At the rear of a robot's wheel motor, this part closes the housing, carries the rotor's rear bearing and holds the brake. Measured outward from the housing's end face, the bearing (32 mm outside, 9 mm wide) starts at −4 mm, with a wave washer squeezed to 1.6 mm behind it that pushes with 50 N, and the brake seats at +10 mm. The housing is 99.95 mm outside and 85.05 mm in the bore, with four M4 threads on a 92.5 mm circle at 45°; the brake reacts 2 N m through three M4 screws on a 66 mm circle, one of them straight below the axis, and a dust cover needs two M4 screws on the 92.5 mm circle, level with the axis. The shaft and the bearing's 20.4 mm inner ring turn freely; 400 a year, indoors.

Rotor and stator must share an axis, so what matters is that the bearing seat is true to the spigot. I turn both in one chucking from 6061-T6, which is light and quick to cut, then part off and face the back. The piece is anodised, which narrows the seat by 0.01 to 0.02 mm, so I bore it that much larger, to finish at 32 H7: the bearing's outer ring must slide there for the washer to push it.

- An 85 mm spigot, 4 mm long, centres the shield in the housing.
- The 32 mm seat is 10.6 mm deep: 9 for the bearing and 1.6 for the washer.
- A lip 3.4 mm thick with a 26 mm bore backs the washer and clears the turning inner ring.
- The disc is 10 mm thick, which puts the brake at its place. Inside the spigot it is 14 mm, so the brake's M4 threads have ample length.
- Four 4.5 mm holes pass the housing screws. The three brake threads and two cover threads lie at other angles, so no hole meets another.

The part in CadQuery (millimetres):

```python
"""End shield. The housing's end face is z = -70, and outward is towards -z."""

import math
import cadquery as cq

RUNNING = 0.05
DRIVE_D = 100
HOUSING_L = 70
STATOR_D = 85
ROTOR_BEARING = (15, 32, 9, 20.4)
LIP_D = 26
SHIELD_T, SHIELD_SPIGOT, SHIELD_PCD = 10, 4, 92.5
WAVE_HIGH = 1.6
SHIELD_Z = -HOUSING_L - SHIELD_T
BRAKE_PCD = 66
CLEAR = {3: 3.4, 4: 4.5, 5: 5.5, 6: 6.6, 8: 9}  # ISO 273 medium


def ring(pcd, count, start=0):
    return [(pcd / 2 * math.cos(a), pcd / 2 * math.sin(a)) for a in (math.radians(start + 360 * k / count) for k in range(count))]


def pair(span, x=0, y=0):
    return [(x - span / 2, y), (x + span / 2, y)]


def turned(profile):
    """A half section of (diameter, z) or (diameter, z, chamfer) corners."""
    points = [cq.Vector(p[0] / 2, p[1]) for p in profile]
    out = []
    for k, (p, corner) in enumerate(zip(points, profile)):
        out += [p + (points[(k + i) % len(points)] - p).normalized() * corner[2] for i in (-1, 1)] if len(corner) > 2 else [p]
    return [(p.x, p.y) for p in out]


SHIELD_HOLES = ring(SHIELD_PCD, 4, 45)
CUP_HOLES = pair(SHIELD_PCD)
BRAKE_HOLES = ring(BRAKE_PCD, 3, 30)
REAR_JOURNAL = -HOUSING_L + SHIELD_SPIGOT
WAVE_Z = REAR_JOURNAL - ROTOR_BEARING[2] - WAVE_HIGH
SHIELD_PROFILE = [(LIP_D, SHIELD_Z), (DRIVE_D - RUNNING, SHIELD_Z, 0.5), (DRIVE_D - RUNNING, -HOUSING_L), (STATOR_D, -HOUSING_L), (STATOR_D, REAR_JOURNAL, 0.5),
                  (ROTOR_BEARING[1], REAR_JOURNAL, 0.5), (ROTOR_BEARING[1], WAVE_Z), (LIP_D, WAVE_Z)]

shield = (
    cq.Workplane("XZ")
    .polyline(turned(SHIELD_PROFILE)).close()
    .revolve(360, (0, 0, 0), (0, 1, 0))
    .copyWorkplane(cq.Workplane("XY", origin=(0, 0, SHIELD_Z)))
    .pushPoints(SHIELD_HOLES).circle(CLEAR[4] / 2).cutBlind(SHIELD_T + SHIELD_SPIGOT)
    .pushPoints(BRAKE_HOLES + CUP_HOLES).circle(4 / 2).cutBlind(SHIELD_T + SHIELD_SPIGOT)
)

result = shield
```
